A drone's main circuit board carries its motion sensor, so each of its four screws needs a soft mount that keeps the rotors' shake, 350 to 470 Hz, from passing straight into it. The board is 1.2 mm thick with 3.6 mm holes; each screw has a 2.3 mm shoulder and a 5.0 mm head, and draws up until the head is 2.9 mm from the end of a 4.4 mm boss, with the board in between. Landings reach 8 g, the board warms in use, and 240,000 mounts a year are pushed in by hand.

No hard part may touch the board, so the mount is a spool with rubber above, below and inside the hole. Silicone stays soft in the warmth of the electronics and stretches enough to be pushed through by hand.

The neck is 3.6 mm across and 1.2 mm long, which fits hole and board without slack. Its 2.3 mm bore fits the screw's shoulder and leaves 0.65 mm of rubber between steel and board.

Each lip is 5.0 mm across and 1.0 mm thick. Together with the neck that makes 3.2 mm in a gap of 2.9 mm. The screw therefore squeezes the mount by 0.3 mm, always the same, however hard it is tightened, and the board can't rattle.

In an ordinary silicone of 30 Shore A, about 1.1 N/mm², the mount would fail to keep the shake out. Each lip is gripped over some 6.5 mm² and squeezed to 0.85 mm, which makes 1.1 × 6.5 / 0.85 = 8.4 N/mm, or 67 N/mm for the eight lips. A board of about 10 g with its parts would then ring at some 410 Hz, amid the rotors' 350 to 470 Hz, and magnify their shake. The silicone is therefore a gel-soft grade of at most 0.2 N/mm², about Shore 00 40. That makes 12 N/mm for the eight lips and brings the board down to about 175 Hz, so that only a third of the shake at 350 Hz gets through. A landing at 8 g then moves the board by less than 0.1 mm, within the 0.15 mm by which each lip is squeezed.

The outer edges are rounded by 0.4 mm to ease it through the hole. So soft a silicone comes as a liquid, which is injected round a pin in a mould that parts through its axis.

The part in CadQuery (millimetres):

```python
"""Grommet, of gel-soft silicone: at most 0.2 N/mm2, about Shore 00 40."""

import cadquery as cq

BOARD_T = 1.2
GROMMET_D = 5.0
GROMMET_NECK = 3.6
GROMMET_BORE = 2.3
GROMMET_LIP = 1.0

r, neck, bore = GROMMET_D / 2, GROMMET_NECK / 2, GROMMET_BORE / 2
grommet = (
    cq.Workplane("XZ")
    .polyline([(bore, -GROMMET_LIP), (r, -GROMMET_LIP), (r, 0), (neck, 0), (neck, BOARD_T), (r, BOARD_T),
               (r, BOARD_T + GROMMET_LIP), (bore, BOARD_T + GROMMET_LIP)])
    .close()
    .revolve(360, (0, 0), (0, 1))
    .faces("<Z or >Z")
    .edges(cq.selectors.RadiusNthSelector(-1))
    .fillet(0.4)
)

result = grommet
```
